- Joins a servo motor's brake to its encoder. Datum: front joint face and shaft axis; z rearward, mm.
- Housing: spigot 55 dia x 3 with O-ring; 2 mm dowel at (27.6, -11.6).
- Brake: 48.96 dia, back at z 15.5; 2 mm dowel at (22, 0); M2.5 screws at radius 22, 90/210/330°. A spring washer pushes there with 62 N.
- M3 tie screws at (27, 16.5) and every 90°: heads 5.5 dia, seats z 1.5, 1.5 kN each.
- Cover: gasket face z 4.95, bore 54.8, M3 screws at (-26, 15.4) and every 90°.
- Encoder ring: face z 20.5, spigot 30.9 x 1.5; M2 screws at radius 19.5, 30/150/270°; 1.55 peg at (-19.5, 0).
- Turning: neck 10.5 dia; 19 dia flange from z 18.2; 26 dia disc from z 19.2.
- Outside: 60 square; 8.5 dia screw heads pass at (±24.75, ±24.75).
- Bearing load 99 N sideways; brake 0.94 N m. IP65. 100,000 a year.

The brake has to sit deep while the outer joint stays shallow, so the bracket is a thin square plate with a cup behind it. At this volume that is a die casting in A380, with 1° draft outside and 2° on the cores.

The cup's wall is at least 1.8 mm round the 49 mm brake seat. A 2.2 mm floor takes the washer's push, and its 14 mm hole clears the turning neck by 1.75 mm. The 55 mm register and the brake seat are bored from the front in one chucking, so they share an axis.

Behind the floor, a 35 mm ring surrounds the disc and is bored to 31 mm for the encoder's spigot. Four 5 mm posts of the same height carry its screws and peg.

Tie-screw heads drop into open pockets with 1.5 mm of metal beneath. It lies on the housing's face, so it is squeezed, not sheared: 1500 / (π/4 x (5.5² - 3.4²)) = 102 MPa under each head, and A380 yields at about 160 MPa. The corners are relieved to let the mounting screws pass.

The model, in build123d:

```python
"""Rear bracket. Names that end in _AT are distances behind the motor's mounting face; the part's own z = 0 lies at BRACKET_AT."""

import math
from build123d import *

SIZE = 60  # across the flats
LOBE = 19.5  # half width of a side, between the corner reliefs
RELIEF_R = 6
EDGE_R = 1
SEAM = 0.4  # the front edge's chamfer is 1.5 times this
DRAFT = 1  # outer walls
CORE_DRAFT = 2
BRACKET_AT = 51
COVER_AT = 57.3
TIE = (27, 16.5)  # one tie screw; the others follow at right angles
TIE_SEAT = 1.5
TIE_POCKET_R = 3.1
CLEAR = {2: 2.4, 2.5: 2.9, 3: 3.4}  # clearance holes
REGISTER_D = 55  # housing in bracket
SPIGOT_L = 3
LEAD = 0.3
COVER_GAP = 1.35
DOWEL_SLIP = 2.05
DOWEL_XY = (27.6, -11.6)
REAR_BEARING = (10, 22, 6)
REAR_BEARING_AT = 58.9
WAVE_HIGH = 1.6
WAVE_AT = REAR_BEARING_AT + REAR_BEARING[2]
YOKE_END = WAVE_AT + WAVE_HIGH
YOKE_D = 49
BRAKE_R = 22  # circle of the brake's screws and dowel
YOKE_SCREW_FIRST = 90
YOKE_DOWEL_XY = (BRAKE_R, 0)
BRACKET_L = COVER_AT - COVER_GAP - BRACKET_AT
BRACKET_FLOOR = YOKE_END - BRACKET_AT
BRACKET_BACK = BRACKET_FLOOR + 2.2
REGISTER_DEEP = SPIGOT_L + 0.2
COVER_PILOT_D, COVER_PILOT_TOP, BRACKET_CUP_D, BRACKET_HOLE = 54.6, 8.2, 52.6, 14
REAR_HUB_D, REAR_HUB_BORE, CARRIER_SEAT_D, CARRIER_SEAT_DEEP = 35, 29.6, 31, 1.8
POST_D = 5
CARRIER_AT = 71.5
BOARD_SCREW_R = 19.5
BOARD_SCREW_FIRST = 30
PEG_XY = (-BOARD_SCREW_R, 0)
PEG_HOLE = 1.6
COVER_SCREW = (-26, 15.4)
LOW = (Align.CENTER, Align.CENTER, Align.MIN)


def tan(degrees):
    return math.tan(math.radians(degrees))


def polar(r, degrees):
    return r * math.cos(math.radians(degrees)), r * math.sin(math.radians(degrees))


def circle_of(r, count, first=0):
    return [polar(r, first + 360 * k / count) for k in range(count)]


def turned_by(point, degrees):
    x, y = point
    return polar(math.hypot(x, y), math.degrees(math.atan2(y, x)) + degrees)


def four(point):
    return [turned_by(point, 90 * k) for k in range(4)]


def half_section(points, radius=0, rounded=()):
    """A face of (r, z) points, to revolve about z; the corners listed in rounded get the radius."""
    with BuildSketch(Plane.XZ) as section:
        Polygon(*points, align=None)
        if rounded:
            fillet([v for v in section.vertices() if any(math.dist((v.X, v.Y), points[k]) < 1e-6 for k in rounded)], radius)
    return section.sketch


def drafted(sketch, height, angle):
    """The sketch raised along its normal, with walls that lean in by the angle (out, if it is negative)."""
    solids = []
    for face in sketch.faces():
        base = Plane(origin=face.center(), z_dir=face.normal_at() * math.copysign(1, height))
        prism = Solid.extrude(face, base.z_dir * abs(height))
        solids.append(prism.draft([f for f in prism.faces() if abs(f.normal_at().dot(base.z_dir)) < 0.5], base, angle))
    return solids


def body_outline(inset=0, edge=EDGE_R):
    """The square with four relieved corners."""
    half, lobe = SIZE / 2 - inset, LOBE - inset
    with BuildSketch() as outline:
        Rectangle(2 * half, 2 * lobe)
        Rectangle(2 * lobe, 2 * half)
        fillet([v for v in outline.vertices() if max(abs(v.X), abs(v.Y)) < half - 1], RELIEF_R + inset)
        fillet([v for v in outline.vertices() if abs(v.X) + abs(v.Y) > half + lobe - 0.01], edge)
    return outline.sketch


def corner_pockets(z, screw, out, aside, radius):
    """Four pockets, open to the outside, whose walls stand off a screw toward the axis (out) and the middle of its side (aside)."""
    x, y = screw
    with BuildSketch(Plane.XY.offset(z)) as pockets:
        for k in range(4):
            with Locations(Rotation(0, 0, 90 * k)):
                with Locations((x + math.copysign(7 - out, x), y + math.copysign(7 - aside, y))):
                    RectangleRounded(14, 14, radius)
    return pockets.sketch


REAR_HUB_END = CARRIER_AT - BRACKET_AT
BRACKET_BORE = [  # from the front: housing's register, yoke's seat, and the floor that bears the wave washer
    (REGISTER_D / 2 + LEAD, 0), (REGISTER_D / 2, LEAD), (REGISTER_D / 2, REGISTER_DEEP),
    (YOKE_D / 2 + LEAD, REGISTER_DEEP), (YOKE_D / 2, REGISTER_DEEP + LEAD), (YOKE_D / 2, BRACKET_FLOOR),
    (BRACKET_HOLE / 2, BRACKET_FLOOR), (BRACKET_HOLE / 2, BRACKET_BACK)]
CARRIER_SEAT = [(CARRIER_SEAT_D / 2 + LEAD, REAR_HUB_END), (CARRIER_SEAT_D / 2, REAR_HUB_END - LEAD),
                (CARRIER_SEAT_D / 2, REAR_HUB_END - CARRIER_SEAT_DEEP), (REAR_HUB_BORE / 2 - LEAD, REAR_HUB_END - CARRIER_SEAT_DEEP)]
BOARD_SCREWS = circle_of(BOARD_SCREW_R, 3, BOARD_SCREW_FIRST)


def tie_pockets():
    return drafted(corner_pockets(TIE_SEAT, TIE, TIE_POCKET_R, TIE_POCKET_R, TIE_POCKET_R), BRACKET_L, -CORE_DRAFT)


def bracket_body():
    """The rear bracket before its bores and holes."""
    lean = tan(CORE_DRAFT)
    foot = (REAR_HUB_END - BRACKET_BACK) * lean
    back = [(0, BRACKET_L), (COVER_PILOT_D / 2, BRACKET_L), (COVER_PILOT_D / 2 - (COVER_PILOT_TOP - BRACKET_L) * lean, COVER_PILOT_TOP),
            (BRACKET_CUP_D / 2 + (BRACKET_BACK - COVER_PILOT_TOP) * lean, COVER_PILOT_TOP + 1), (BRACKET_CUP_D / 2, BRACKET_BACK),
            (REAR_HUB_D / 2 + foot, BRACKET_BACK), (REAR_HUB_D / 2, REAR_HUB_END),
            (REAR_HUB_BORE / 2 + foot, REAR_HUB_END), (REAR_HUB_BORE / 2, BRACKET_BACK), (0, BRACKET_BACK)]
    with BuildPart() as bracket:
        add(drafted(Pos(0, 0, BRACKET_L) * body_outline(), -BRACKET_L, DRAFT))
        chamfer(bracket.faces().sort_by(Axis.Z)[0].edges(), 1.5 * SEAM)
        add(tie_pockets(), mode=Mode.SUBTRACT)
        revolve(half_section(back, 0.8, (4, 5, 8)), Axis.Z)
        with Locations(*[(*p, BRACKET_BACK) for p in (*BOARD_SCREWS, PEG_XY)]):
            Cone(POST_D / 2 + foot, POST_D / 2, REAR_HUB_END - BRACKET_BACK, align=LOW)
    return bracket.part


with BuildPart() as bracket:
    add(bracket_body())
    revolve(half_section([(0, 0), *BRACKET_BORE, (0, BRACKET_BACK)]), Axis.Z, mode=Mode.SUBTRACT)
    revolve(half_section([(0, REAR_HUB_END), *CARRIER_SEAT, (0, REAR_HUB_END - CARRIER_SEAT_DEEP)]), Axis.Z, mode=Mode.SUBTRACT)
    with Locations(*four(TIE)):
        Hole(CLEAR[3] / 2)
    with Locations(*four(COVER_SCREW)):
        Hole(3 / 2)
    with Locations(DOWEL_XY, YOKE_DOWEL_XY):
        Hole(DOWEL_SLIP / 2)
    with PolarLocations(BRAKE_R, 3, YOKE_SCREW_FIRST):
        Hole(CLEAR[2.5] / 2)
    with Locations(*BOARD_SCREWS):
        Hole(2 / 2)
    with Locations(PEG_XY):
        Hole(PEG_HOLE / 2)

result = bracket.part
```
